A battery pack slides into a serving robot from behind until it meets an upright plate. This part holds it there, and comes off with hand tools when the pack is changed.
- Datum: the middle of the pack's front face, at its foot.
- Pack: 108 wide, 140 deep, 144 mm high, 3.8 kg.
- The plate lies against the front face, with M5 threads ±67 mm to the sides, 92 mm up.
- A foam pad on the pack's rear face, 94 wide, 34 high and 4 mm thick, centred 92 mm up, must be pressed to 2.8 mm.
- Bumps, taken as 5 g: 190 N rearward.
- Sockets stand out of one side from 123 mm up.
- Cables pass 10 mm behind the pack, and 5 mm behind it near its foot.
- One a robot, 1,500 a year.

A hat-shaped strap goes round the back of the pack and screws to the plate on both sides, so two screws free everything. It is 36 mm wide and centred on the threads, from 74 to 110 mm up, which leaves 13 mm below the sockets.

Inside it measures 109 mm across, half a millimetre clear on each side, and 142.8 mm deep: the pack's 140 plus the pad at 2.8. The feet meet the plate and so set the squeeze, whatever the torque.

With 1.5 mm steel, a bump puts 95 N on each leg, 11.75 mm from its screw: 98 MPa in the foot, across the hole. The back is worked harder: were its corners free to turn, 190 N over the pad's 94 mm would bend it to 223 MPa and bow it by 1.8 mm. The steel is S235, which yields at 235 MPa, so it holds. Behind the pack it takes 4.3 mm of the 10, and at most 6.1 in a bump. Legs deeper than the back is wide would foul a press brake's punch, so it is bent from strip, then drilled and zinc plated.

CAD program (FreeCAD, mm):

```python
"""Battery strap. The origin lies 92 mm above the brief's datum; z points rearward and x down."""

import math
import FreeCAD as App
import Part
from FreeCAD import Vector

CLEAR = {2.9: 3.2, 3: 3.4, 3.5: 3.9, 4: 4.5, 5: 5.5, 6: 6.6, 8: 9}
BATTERY = (108, 140, 144)
BOX_T = 1.5
BOX_SCREW = 67
BOX_HALF = 76
STRAP_W = 36
PAD_SQUEEZED = 2.8


def contour(corners):
    """A closed wire through corners (point, radius)."""
    points, edges, arcs = [c[0] for c in corners], [], []
    for k, (p, r) in enumerate(corners):
        a = (p - points[k - 1]).normalize()
        b = (points[(k + 1) % len(points)] - p).normalize()
        turn = a.getAngle(b)
        inward = (b - a).normalize()
        back = r * math.tan(turn / 2)
        arcs.append((p - a * back, p + inward * (r / math.cos(turn / 2) - r), p + b * back, r))
    for k, (start, middle, end, r) in enumerate(arcs):
        edges.append(Part.LineSegment(arcs[k - 1][2], start).toShape())
        if r:
            edges.append(Part.Arc(start, middle, end).toShape())
    return Part.Wire(edges)


def folded(path, t, width):
    """Sheet of thickness t, bent along the (y, z) corners of its middle plane; the inside radius is t."""
    points, sides = [Vector(-width / 2, y, z) for y, z in path], {1: [], -1: []}
    ways = [(b - a).normalize() for a, b in zip(points, points[1:])]
    for p, a, b in zip(points, [ways[0], *ways], [*ways, ways[-1]]):
        left, turn = Vector(0, -a.z - b.z, a.y + b.y) * (1 / (1 + a.dot(b))), a.cross(b).x
        for side, corners in sides.items():
            q = p + left * (side * t / 2)
            corners.append((q, 0 if abs(turn) < 1e-6 else t if turn * side > 0 else 2 * t))
    return Part.Face(contour(sides[-1] + sides[1][::-1])).extrude(Vector(width, 0, 0))


def hat(half, reach, foot, top):
    """The corners of a top-hat section."""
    return [(-reach, foot), (-half, foot), (-half, top), (half, top), (half, foot), (reach, foot)]


STRAP_PATH = hat(BATTERY[0] / 2 + 1.25, BOX_HALF, BOX_T / 2, BATTERY[1] + PAD_SQUEEZED + BOX_T / 2)

strap = folded(STRAP_PATH, BOX_T, STRAP_W)
for y in (BOX_SCREW, -BOX_SCREW):
    strap = strap.cut(Part.makeCylinder(CLEAR[5] / 2, 3 * BOX_T, Vector(0, y, -BOX_T)))

result = strap
Part.show(result)
```
